- Job: one of two equal side plates that form the frame of a robot arm's link. 800 a year.
- Datum: hinge axis; distances run down the link, offsets to either side.
- The plates' inner faces are 44 mm apart, with servos and a bearing block clamped between them.
- At 0: flanged hinge bearing, 37 mm outside, flange 40 × 1.5 mm on the outer face.
- At 48: flanged pinion bearing, 21 mm outside.
- M3 threads in the clamped units, offset ±11, at 62, 82, 142, 168 and 178. The bearing block ends at 183.
- Two 3 mm dowels for a gear bracket at 71, offset ±11.
- Covers: M3 screws at 95 and 160 on the centreline. A snap-on disc has three 6 mm magnets on a 26 mm radius, at the top and 100° to each side of it; they reach 1 mm into the plate's holes and pull on three magnets, 6 × 2 mm, glued in there.
- Load: up to 31 N m about the hinge.
- Moulded covers 56 mm wide enclose the link from 37.5 down. Round the hinge lie the disc, 95 mm across, on one side and a gear cover, 88 mm wide, on the other.

Servos and bearing block already keep the plates apart, so each can be flat: 3 mm 6061-T6, cut by laser. Both bearing seats and the holes are then finished in one milling set-up, because the 48 mm between the seats sets the gear mesh.

The head has a radius of 33 mm, which leaves about 4 mm outside the magnet holes. The stem is 34 mm wide and ends at 184 mm, just past the bearing block.

The weakest sections run through the pairs of countersunk screw holes, where the modulus is about 390 mm³; at the pinion seat it is 442 mm³. If one plate took the whole 31 N m, the stress would be about 79 MPa, well below the alloy's yield.

The hinge seat is a sliding fit for retaining compound, since that bearing is already pressed onto its journal. The pinion bearing is pressed in. Frame holes are countersunk to keep screw heads under the covers.

Every plate has the holes for both sides of the link, so one part number serves all positions.

The model, in CadQuery:

```python
"""Link plate. Origin on the hinge axis; the link runs down -y, the inner face is at z = 0 and the outer one at z = 3."""

import math
import cadquery as cq

PLATE_T = 3
PLATE_W = 34
PLATE_HEAD_R = 33
PLATE_END = 184
MAGNET_R = 26
MAGNET_D = 6
MAGNET_ANGLES = (0, 100, -100)
SHELL_SCREWS = (95, 160)
GEAR_CENTRES = 48
BRACKET_DOWEL = 23
TWIST_SERVO_AT = 97
BLOCK_AT = 163
BLOCK_H = 20
SIDE_SCREW = 11
BIG_SERVO_SCREWS = (14, 34)
SCREW_M = 3
SCREW_CLEAR = 3.4
SCREW_SINK = round(2.24 * SCREW_M, 2)  # ISO 10642
DOWEL_D = 3
LEAD_IN = 0.5
PRESS = 0.02


def polar(r, angle):
    return r * math.cos(math.radians(angle)), r * math.sin(math.radians(angle))


def both(half, middle=0):
    return middle - half, middle + half


PINION_SEAT = 21 - PRESS
MAGNETS = [polar(MAGNET_R, 90 + angle) for angle in MAGNET_ANGLES]
BLOCK_SCREWS = (BLOCK_AT + 5, BLOCK_AT + BLOCK_H - 5)
TWIST_SERVO_SCREW = TWIST_SERVO_AT + 45
PLATE_SEAT = 37 + PRESS  # the F6805 bearing slides in, with retaining compound
FRAME_SCREWS = (*[GEAR_CENTRES + along for along in BIG_SERVO_SCREWS], TWIST_SERVO_SCREW, *BLOCK_SCREWS)

# outline
plate = (
    cq.Workplane("XY")
    .circle(PLATE_HEAD_R)
    .extrude(PLATE_T)
    .union(cq.Workplane("XY").center(0, -PLATE_END / 2).rect(PLATE_W, PLATE_END).extrude(PLATE_T))
    .edges("|Z")
    .filter(lambda e: e.Center().y < -10)
    .fillet(3)
    .cut(cq.Workplane("XY").center(0, -118).slot2D(32, 16, 90).extrude(PLATE_T))
)

plate = (
    plate.faces(">Z")
    .workplane(origin=(0, 0, PLATE_T))
    # bearing seats, with a lead-in at the outer face
    .pushPoints([(0, 0)])
    .cskHole(PLATE_SEAT, PLATE_SEAT + 2 * LEAD_IN, 90)
    .pushPoints([(0, -GEAR_CENTRES)])
    .cskHole(PINION_SEAT, PINION_SEAT + 2 * LEAD_IN, 90)
    # frame
    .pushPoints([(u, -down) for u in both(SIDE_SCREW) for down in FRAME_SCREWS])
    .cskHole(SCREW_CLEAR, SCREW_SINK, 90)
    # shells, tapped
    .pushPoints([(0, -down) for down in SHELL_SCREWS])
    .hole(SCREW_M)
    # magnets
    .pushPoints(MAGNETS)
    .hole(MAGNET_D + 0.2)
    # dowels, reamed
    .pushPoints([(u, -GEAR_CENTRES - BRACKET_DOWEL) for u in both(SIDE_SCREW)])
    .hole(DOWEL_D)
)

result = plate
```
